A laser sensor looks at the weld seam just ahead of a robot's torch, and this part holds it to the torch's body, a 58 mm cylinder with about 160 mm of clear length. With x from the torch's axis toward the sensor and y across, the sensor's flat back lies at x = 48 and runs from y = -116 to 16. It has four M4 threads, at y = -74 and -98, 56 mm apart along the torch.

Behind the torch a matching clamp half has four M5 threads, 84 mm apart in y and 50 mm along the torch. A 4 mm dowel stands out of the torch toward the sensor, midway along. The sensor weighs 1 kg with its centre 91 mm off the axis, and quick moves load it with 30 N. It must return to the same place after a torch change, amid spatter. Quantity: 300 a year.

The seam position is only as good as this joint, so I want a stiff block with no bends. It is milled from 6061-T6 as one profile, 80 mm long.

The block fills the space from the torch to the sensor's back. Its half bore stops 1 mm short of the torch's middle plane, so the two halves clamp before they touch. The M5 screws come from behind, through the clamp half, into threads 14 mm deep in the block's split face, which leaves the sensor's face flat.

The sensor's threads lie beyond the block, so a tab 8 mm thick runs out to y = -108, with room behind it for the M4 heads. The sensor's back rests on block and tab together.

A 4 mm hole right through the middle takes the dowel and sets the angle round the torch. The clamp alone would have to hold 30 × 0.091 = 2.7 N m by friction.

With their heads on the sensor's side, the two M5 screws at y = -42 would lie under the sensor, and it would have to come off the block at each torch change. Its M4 screws have 0.5 mm of play in their 4.5 mm holes, so it would not return to the same place, and could tilt by about half a degree either way. With the heads behind the torch, sensor and block come off as one, and the dowel brings both back.

I ask the clamp half's designer for 5.5 mm holes with 10 mm counterbores in place of its M5 threads. The heads of M5 × 25 screws then bear 12 mm behind the axis, and the screws reach 12 mm into the block.

The model, in CadQuery:

```python
"""Sensor bracket."""

import math
import cadquery as cq

PIN_D = 4
DRILL_POINT = 140
PITCH = {3: 0.5, 4: 0.7, 5: 0.8, 6: 1, 8: 1.25, 10: 1.5, 12: 1.75, 16: 2}
TAP_DRILL = {3: 2.5, 4: 3.3, 5: 4.2, 6: 5, 8: 6.8, 10: 8.5, 12: 10.2, 16: 14}
CLEARANCE = {3: 3.4, 4: 4.5, 5: 5.5, 6: 6.6, 8: 9, 10: 11, 12: 13.5, 16: 18}


def tapped(size, length, grip):
    """A blind tapped hole that runs along +x from the origin."""
    major, minor = size / 2, TAP_DRILL[size] / 2
    depth = math.ceil(length - grip + 1.5 * PITCH[size])
    drilled = depth + math.ceil(2.5 * PITCH[size])
    point = minor / math.tan(math.radians(DRILL_POINT / 2))
    return (
        cq.Workplane("XY")
        .polyline([(0, 0), (0, major), (depth, major), (depth, minor), (drilled, minor), (drilled + point, 0)])
        .close()
        .revolve(360, (0, 0, 0), (1, 0, 0))
    )


TORCH_D = 58
SENSOR, SENSOR_AT = (57, 132, 126), (76.5, -50, 100)
SADDLE_LENGTH = 80
SADDLE_HALF = 54
SADDLE_GAP = 1
SENSOR_SIDE = SENSOR_AT[0] - SENSOR[0] / 2
FLANGE = 8
SADDLE = (
    (SADDLE_GAP, SADDLE_HALF),
    (SADDLE_GAP, -SADDLE_HALF),
    (SENSOR_SIDE - FLANGE, -SADDLE_HALF),
    (SENSOR_SIDE - FLANGE, -108),
    (SENSOR_SIDE, -108),
    (SENSOR_SIDE, SADDLE_HALF),
)
SADDLE_BOLTS = {"size": 5, "length": 25, "grip": 13}  # their heads bear in the clamp half, clear of the sensor
SENSOR_BOLT = 4

bracket = cq.Workplane("XY").polyline(SADDLE).close().extrude(SADDLE_LENGTH)
bracket = (
    bracket.edges("|Z")
    .edges(cq.selectors.NearestToPointSelector((SENSOR_SIDE - FLANGE, -SADDLE_HALF, SADDLE_LENGTH / 2)))
    .fillet(10)
)
bracket = (
    bracket.edges("|Z")
    .edges(cq.selectors.NearestToPointSelector((SENSOR_SIDE, SADDLE_HALF, SADDLE_LENGTH / 2)))
    .fillet(6)
)

# torch bore
bracket = bracket.cut(cq.Workplane("XY").circle(TORCH_D / 2).extrude(SADDLE_LENGTH))

# tapped holes for the clamp half
saddle_thread = tapped(**SADDLE_BOLTS)
for y in (-42, 42):
    for z in (-25, 25):
        bracket = bracket.cut(saddle_thread.translate((SADDLE_GAP, y, SADDLE_LENGTH / 2 + z)))

# clearance holes for the sensor bolts
bracket = bracket.cut(
    cq.Workplane("YZ", origin=(SENSOR_SIDE - FLANGE, -86, SADDLE_LENGTH / 2))
    .rarray(24, 56, 2, 2)
    .circle(CLEARANCE[SENSOR_BOLT] / 2)
    .extrude(FLANGE)
)

# pin hole into the torch bore
bracket = bracket.cut(
    cq.Workplane("YZ", origin=(0, 0, SADDLE_LENGTH / 2)).circle(PIN_D / 2).extrude(SENSOR_SIDE)
)

result = bracket
```
